Behind the roof of a racing quadcopter, this piece carries the video antenna: a round capsule 11 mm across and 11.5 long, 2.5 g, with a 1.13 mm cable from its lower end. Take as datum the middle between the two rear posts, at the underside of the roof plate, with x aft and z up. The posts are 5 mm thick and stand at y = ±10. The plate is 2 mm thick, and has a notch 13.2 wide in its rear edge from x = 4.3. The craft accelerates at up to 110 m/s² and races about 45 degrees nose down, and the antenna should then be upright. The rear propellers sweep 65 mm round axes at (43.5, ±71), from z = -9 to -2. The antenna is pushed in by hand with its plug already on the cable, and must survive crashes. 1,500 a year.

A rigid bracket would snap or break the antenna, so I mould the holder in TPU, which bends and springs back.

Two sleeves, 4.7 mm high, push over the posts under the roof plate, which keeps them from riding up. Their bores narrow to 4.7 mm at mid height, so they grip the 5 mm posts without screws. A bridge, 12 mm wide, leads aft and rises through the plate's notch.

The antenna leans 45 degrees aft, in a frame open at both sides. The opening is 0.6 mm smaller than the capsule in length and width, so the rubber clamps it. Full acceleration of about 110 m/s² pulls with only 0.3 N. A 1.8 mm slot opens to one side, and the cable is laid in without threading its plug through. The outer flanks are bevelled and stay clear of the propellers. The part is symmetrical but for that slot, and has 1 degree of draft from its middle plane.

The model, in CadQuery:

```python
"""Antenna holder. The origin is midway between the posts, 4.7 mm below the roof plate's underside; x points aft and z up."""

from math import cos, radians, sin, tan
import cadquery as cq

POST_Y = 10
POST_D = 5
DRAFT = 1
SLEEVE_D, SLEEVE_BORE = 8, POST_D - 0.3
HOLDER_H, HOLDER_W, HOLDER_BAND, HOLDER_BEVEL, HOLDER_TAIL = 4.7, 12, 5, 33, 13.3
HOLDER_EDGE = [(5, 0), (17.5, 0), (27.8, 10.2), (27.8, 14), (19.5, 22), (15.2, 22), (5, 12.2)]
HOLDER_ROUND = 3  # all corners of the edge but the first
ANTENNA_AT, ANTENNA_LEAN = (16.7, 11.5), 45  # from the foot of the holder's sleeves
ANTENNA_D, ANTENNA_L, ANTENNA_GRIP, COAX_SLOT = 11, 11.5, 0.6, 1.8


def sleeve_bore(height):
    """A sleeve's bore, which grips the standoff at mid height."""
    mouth = SLEEVE_BORE / 2 + height / 2 * tan(radians(DRAFT / 2))
    return (
        cq.Workplane("XZ", origin=(0, -POST_Y, 0))
        .polyline([(0, 0), (mouth, 0), (SLEEVE_BORE / 2, height / 2), (mouth, height), (0, height)])
        .close()
        .revolve(360, (0, 0, 0), (0, 1, 0))
    )


ANTENNA_PLANE = cq.Plane(
    origin=(ANTENNA_AT[0], 0, ANTENNA_AT[1]),
    xDir=(cos(radians(ANTENNA_LEAN)), 0, sin(radians(ANTENNA_LEAN))),
    normal=(0, -1, 0),
)


def coax_slot():
    """The antenna's cable is laid in from the right side."""
    widening = 2 * HOLDER_W * tan(radians(DRAFT))
    return (
        cq.Workplane(ANTENNA_PLANE)
        .workplane(offset=COAX_SLOT / 2)
        .center(-ANTENNA_L, 0)
        .rect(2 * ANTENNA_L, COAX_SLOT)
        .workplane(offset=-HOLDER_W)
        .rect(2 * ANTENNA_L + widening, COAX_SLOT + widening)
        .loft(ruled=True)
    )


def antenna_pocket():
    """Half the antenna's seat, tightest in the middle of the holder."""
    length, width = ANTENNA_L - ANTENNA_GRIP, ANTENNA_D - ANTENNA_GRIP
    widening = HOLDER_W * tan(radians(DRAFT))
    return (
        cq.Workplane(ANTENNA_PLANE)
        .rect(length, width)
        .workplane(offset=HOLDER_W / 2)
        .rect(length + widening, width + widening)
        .loft(ruled=True)
    )


sleeve_outline = (
    cq.Workplane("XY")
    .moveTo(0, -POST_Y)
    .circle(SLEEVE_D / 2)
    .extrude(HOLDER_H)
    .union(
        cq.Workplane("XY")
        .moveTo(0, -POST_Y / 2)
        .rect(2 * SLEEVE_D, POST_Y)
        .extrude(HOLDER_H)
    )
)
sleeve = (
    cq.Workplane("XZ")
    .moveTo(0, HOLDER_H / 2)
    .rect(SLEEVE_D + 0.3, HOLDER_H)
    .extrude(POST_Y + SLEEVE_D / 2, taper=DRAFT)
    .intersect(sleeve_outline)
    .cut(sleeve_bore(HOLDER_H))
)

tail = (
    cq.Workplane("XZ")
    .rect(HOLDER_TAIL, HOLDER_H, centered=False)
    .extrude(HOLDER_W / 2, taper=DRAFT)
)

edge = (
    cq.Sketch()
    .polygon(HOLDER_EDGE + HOLDER_EDGE[:1])
    .vertices("not (<X and <Y)")
    .fillet(HOLDER_ROUND)
    .reset()
)
band = (
    cq.Workplane("XZ")
    .placeSketch(edge)
    .extrude(HOLDER_BAND / 2, taper=DRAFT)
    .faces("<Y")
    .wires()
    .toPending()
    .extrude((HOLDER_W - HOLDER_BAND) / 2, taper=HOLDER_BEVEL)
)

holder = (
    sleeve.union(tail)
    .union(band)
    .cut(antenna_pocket())
    .mirror("XZ", union=True)
    .cut(coax_slot())
)

result = holder
```
